The weighing pan of a balance rests on this part, which lifts off by hand for cleaning. Datum: upper face of the floor plate, on the pan's axis.

- Below: a sprung plunger ends in a cone, 3.92 mm across at height 1.8 and 2.8 mm at 7.3. The part must sit on it without play and come off with about 1 N.
- Round the plunger: a fixed plastic collar, 12 mm inside, 15.6 mm outside and 4.3 mm high, keeps spills out. Nothing may touch it; leave at least 1 mm.
- Above: the pan's underside lies at 11.3. The pan is solid out to 43 mm diameter and has a centring disc, 16 mm across and 1.9 mm thick, underneath.

Loads over 3.3 N push the plunger down. The part must then land on the floor plate, which has a 16.4 mm hole, within 2.5 mm, and carry 10 N. Dead weight costs measuring range. 2,500 a year.

All the neighbours are round, so this is a turned part, with the groove milled. Aluminium keeps it at about 11 g.

A tapered socket, 5.5 mm deep, matches the plunger's cone. Its shallow taper centres the part without play, yet a light pull frees it.

The collar stands inside a ring groove, 4.76 mm wide and 5.4 mm deep, with about 1.5 mm clear on both sides. The skirt outside the groove hangs lower than the collar's rim, so a spill would have to climb to get in.

That skirt is also the overload foot. It ends 1.8 mm above the floor plate and lands outside the 16.4 mm hole. The landing sets the groove's depth: at 4.8 mm it would then clear the collar's rim by only 0.5 mm, half of the 1 mm asked for. At 5.4 mm it clears the rim by 1.1 mm, and leaves 1.6 mm of metal under the recess.

The top flares to 43 mm, as wide as the pan is solid. A 16.4 mm recess takes the centring disc, with 0.6 mm under it, so that the pan rests on the flat rim.

CAD program (CadQuery, mm):

```python
"""Pan support.

The solid's z = 0 is its lower face, 1.8 mm above the floor plate's upper face.
PAN_Z, SUPPORT_Z and CONE_TOP are heights in the whole balance, where that face is at 96.2.
"""

import cadquery as cq

PAN_Z = 107.5
PAN_T = 1.9
PAN_SLOTS = [(21.5, 29.5), (31.5, 38)]
STEM_HOLE = 12
BOSS_D, SUPPORT_D, SUPPORT_Z = 16, 2 * PAN_SLOTS[0][0], 98
COLLAR_D = 15.4
GROOVE_R, GROOVE_W, GROOVE_DEPTH = (STEM_HOLE + COLLAR_D) / 4, 4.76, 5.4  # clears the collar's rim by 1.1 mm when the skirt has landed
PLUNGER_BORE = 4
PIN_PLAY = 0.08
CONE_D, CONE_TIP_D, CONE_TOP = PLUNGER_BORE - PIN_PLAY, 2.8, 103.5


def support_profile():
    top, cone, recess, skirt = PAN_Z - SUPPORT_Z, CONE_TOP - SUPPORT_Z, BOSS_D / 2 + 0.2, GROOVE_R + GROOVE_W / 2 + 1.5
    floor = top - PAN_T - 0.6
    return [
        (CONE_D / 2, 0), (skirt, 0), (skirt, top - 3), (SUPPORT_D / 2, top - 1.2), (SUPPORT_D / 2, top),
        (recess, top), (recess, floor), (CONE_TIP_D / 2, floor), (CONE_TIP_D / 2, cone),
    ]


groove = (
    cq.Workplane("XY")
    .circle(GROOVE_R + GROOVE_W / 2)
    .circle(GROOVE_R - GROOVE_W / 2)
    .extrude(GROOVE_DEPTH)
)

support = (
    cq.Workplane("XZ")
    .polyline(support_profile())
    .close()
    .revolve(360, (0, 0, 0), (0, 1, 0))
    .cut(groove)
)

result = support
```
